- Toothed wheel on the hollow input of a robot's forearm-roll reducer; 300 a year.
- Datum: end face of the reducer's input stub, z away from the reducer.
- Stub: Ø27, 5.6 mm long, bore 14, six M3 threads on Ø20.5.
- Belt: HTD 3M, 6 mm wide, centred at z 4.5. The motor's pulley has 32 teeth, 36 mm away; its flanges are Ø34.4. The ratio is one to one.
- A cable sleeve, Ø12.8, passes through the middle and does not spin with the wheel.
- The belt goes on last, from the +z side, with the motor's pulley already in place and little room for fingers.
- Peak 0.5 N m, up to 4700 rpm, indoors.

The belt has to be pushed on blind from the open end, so that end has no flange. Over its first 2.5 mm the teeth run out in a cone, 1.4 mm lower at the tip, and the belt rides up it into mesh. Behind the cone are 7 mm of full teeth for the 6 mm belt. A flange of Ø33 at the reducer's end stops it, and clears the motor pulley's flange by 2.3 mm.

A recess of Ø27, 3 mm deep, centres the wheel on the stub. Six M3 screws clamp 10.5 mm of metal, with their heads on the open face inside the tooth roots. The bore is 14 mm, like the stub's, so the sleeve passes with 0.6 mm all round.

I turn it from 7075, which is light to spin and hard enough for bare teeth, then drill it and cut the 32 grooves on the mill.

The part in CadQuery (millimetres):

```python
"""Roll wheel. Here z starts at the open face and points toward the reducer, against the brief's z; the stub's end face lies at z 10.5."""

import math
import cadquery as cq

BORE, INPUT, INPUT_CIRCLE = 14, 27, 20.5
BELT_PITCH = 3
BELT_LAND = 0.38
GROOVE_WIDTH = 2
GROOVE_DEPTH = 1.3
TOOTH_TIP = 0.3
TEETH, FACE = 32, 7
J4_WHEEL = 10.5
WHEEL_RECESS = 3
J4_NOSE, NOSE_TAPER = 2.5, 1.4  # the J4 wheel's teeth run out in a cone, which combs the belt into mesh
CLEARANCE = {2.5: 2.9, 3: 3.4, 4: 4.5, 5: 5.5}
LEAD_IN = 0.5


def turned(profile):
    """A solid of revolution about z from (radius, height) points."""
    return cq.Workplane("XZ").polyline(profile).close().revolve(360, (0, 0, 0), (0, 1, 0))


thick = J4_WHEEL
nose = J4_NOSE

pitch_radius = TEETH * BELT_PITCH / (2 * math.pi)
tip = round(pitch_radius - BELT_LAND, 2)
toothed = nose + FACE
inside, seat, top = BORE / 2, INPUT / 2, thick + WHEEL_RECESS

wheel_profile = [
    (inside, 0),
    (tip, 0),
    (tip, toothed),
    (seat + 3, toothed),
    (seat + 3, top),
    (seat + LEAD_IN, top),
    (seat, top - LEAD_IN),
    (seat, thick),
    (inside, thick),
]

grooves = (
    cq.Workplane("XY")
    .polarArray(tip - GROOVE_DEPTH + GROOVE_WIDTH, 0, 360, TEETH)
    .slot2D(2 * GROOVE_WIDTH, GROOVE_WIDTH)
    .extrude(toothed)
)

holes = (
    cq.Workplane("XY")
    .polarArray(INPUT_CIRCLE / 2, 0, 360, 6)
    .circle(CLEARANCE[3] / 2)
    .extrude(thick)
)

wheel = (
    turned(wheel_profile)
    .cut(grooves)
    .edges("|Z")
    .filter(lambda e: abs(math.hypot(e.Center().x, e.Center().y) - tip) < 0.001)
    .fillet(TOOTH_TIP)
    .cut(turned([(tip - NOSE_TAPER, 0), (tip + NOSE_TAPER, 0), (tip + NOSE_TAPER, 2 * nose)]))
    .cut(holes)
)

result = wheel
```
